- Datum for all lengths: end face of the roller tube, outward positive, mm.
- The part is the axle end of a pool robot's rear roller: it joins the tube to a track wheel and runs in a plain bush.
- Tube: bore 35, four inner ribs 2.5 wide and 2 high at 90°; between them, 6 mm holes 14 in from the end.
- Bush, of acetal: bore 22.4 at +3, narrowing to 22.0 at +23. Its inner end faces the tube at +3.
- Wheel: hexagonal socket, 18.45 across flats at +25 and 18.05 at +46, closed there by a 3 mm web for one 4.8 × 19 screw.
- Load: up to 115 N of track pull at +42; up to 3.8 N·m through to the wheel on the other side.
- It runs in pool water at 52 rpm, reversing. 60,000 a year.

Torque has to pass from wheel to tube without glue or pins, so each joint is a shape: a hexagon outside, slots over the tube's ribs inside. At 3.8 N·m each of the four ribs sees 3,800/16.5/4 = 58 N, which is little on an 18 mm long flank. The hexagon measures 17.95 mm across flats at +46 and 18.35 mm at +25, which leaves 0.1 mm in the wheel's socket, or about 0.6° of rock each way. One 0.4 mm smaller would leave 0.5 mm: the wheel would rock about 3° each way when the drive reverses, and could work its screw loose.

Acetal suits it because the same piece is also the journal. That runs from 22.2 mm down to 21.8 mm and follows the bush's taper with about 0.2 mm of play. But the bush is acetal too, and acetal running on acetal squeaks and wears fast: the bush must be moulded in another plastic, such as PBT, to the same sizes. The model still lacks this change: it holds neither the bush nor any material.

Two ramped buttons on the plug snap into the tube's holes and hold it endwise. A 2.5 mm flange covers the tube's end and stays 0.45 mm from the bush.

Thick acetal sinks as it cools. The journal is therefore hollow, with a wall of about 2.8 mm, and the hexagon has six 3.4 mm holes round the screw's pilot. At the root of the hexagon 115 N on a 17 mm lever gives about 3.6 MPa.

CAD program (CadQuery, mm):

```python
"""Rear adapter."""

from math import cos, radians, sin, sqrt, tan
import cadquery as cq

BIG = (4.8, 19, 4, 5.3, 9.6)
PILOT = 2
DRAFT = 0.6
WALL = 2.5
TRACK_Y = 168
REAR_JOURNAL = 22
REAR_HEX = 18
HEX_END = 192
TUBE_D, TUBE_BORE, TUBE_HALF = 40, 35, 146
TUBE_KEYS, BUTTON_D, BUTTON_AT = 4, 6, 14


def polar(r, angle):
    return r * cos(radians(angle)), r * sin(radians(angle))


def prism(x0, x1, width, z0, z1, draft=DRAFT):
    """A rectangular extrusion from z0 that narrows toward z1."""
    by = 2 * abs(z1 - z0) * tan(radians(draft))
    return (
        cq.Workplane("XY", origin=((x0 + x1) / 2, 0, z0))
        .rect(x1 - x0, width)
        .workplane(offset=z1 - z0)
        .rect(x1 - x0 - by, width - by)
        .loft(ruled=True)
    )


def turned(profile):
    """A profile (radius, height) revolved about z."""
    return cq.Workplane("XZ").polyline(profile).close().revolve(360, (0, 0, 0), (0, 1, 0))


def peg(d, z0, z1, draft=DRAFT):
    """A round pin or hole, d across at z0, that narrows toward z1."""
    return turned([(0, z0), (d / 2, z0), (d / 2 - abs(z1 - z0) * tan(radians(draft)), z1), (0, z1)])


def hole(d, z0, z1, lead=0.4, draft=0.55):
    """A hole with a lead-in at z0, from where it narrows."""
    way = 1 if z1 > z0 else -1
    return turned([(0, z0), (d / 2 + lead, z0), (d / 2, z0 + way * lead), (d / 2 - abs(z1 - z0) * tan(radians(draft)), z1), (0, z1)])


def around(solid, count, start=0):
    return [solid.rotate((0, 0, 0), (0, 0, 1), start + 360 * k / count) for k in range(count)]


def adapter_plug():
    """The flange and the slotted plug that go into a brush tube; two ramped buttons snap into its holes."""
    r, half = TUBE_BORE / 2, BUTTON_D / 2 - 0.05
    plug = turned([(0, WALL), (TUBE_D / 2 + 1.8, WALL), (TUBE_D / 2 + 2, 0), (r - 0.2, 0), (r - 0.38, -18), (r - 1, -19), (r - 2.6, -19), (r - 2.9, 0), (0, 0)])
    ramp = turned([(0, half - BUTTON_AT), (r + 0.55, half - BUTTON_AT), (r + 0.6, -BUTTON_AT), (r - 0.45, -half - BUTTON_AT), (0, -half - BUTTON_AT)])
    button = cq.Workplane("YZ", origin=(r - 1.5, 0, -BUTTON_AT)).circle(half - 0.01).extrude(3.5).intersect(ramp)
    slot = prism(12, 20, 2.8, 0, -20, -0.55)
    window = prism(r - 0.7, r + 1, BUTTON_D + 0.2, WALL, -BUTTON_AT, 0.55)
    for tool in around(slot, TUBE_KEYS) + around(window, 2, 45):
        plug = plug.cut(tool)
    for solid in around(button, 2, 45):
        plug = plug.union(solid)
    return plug


shoulder, end = TRACK_Y + 3 - TUBE_HALF, HEX_END - TUBE_HALF

flats = REAR_HEX - 0.05  # the wheel's socket is 0.1 wider
root_flats = flats + 2 * (end - shoulder + 1) * tan(radians(0.55))
hexagon = (
    cq.Workplane("XY", origin=(0, 0, end))
    .polygon(6, 2 * flats / sqrt(3))
    .workplane(offset=shoulder - 1 - end)
    .polygon(6, 2 * root_flats / sqrt(3))
    .loft(ruled=True)
)

adapter = (
    adapter_plug()
    .union(peg(REAR_JOURNAL + 0.2, 1, shoulder, 0.5))
    .union(hexagon)
    .cut(peg(REAR_JOURNAL - 5.4, -1, shoulder - 2.8))
    .cut(hole(BIG[PILOT], end, 10))
)
for k in range(6):
    adapter = adapter.cut(peg(3.4, end, shoulder + 1, 0.5).translate((*polar(6.2, 60 * k), 0)))

result = adapter
```
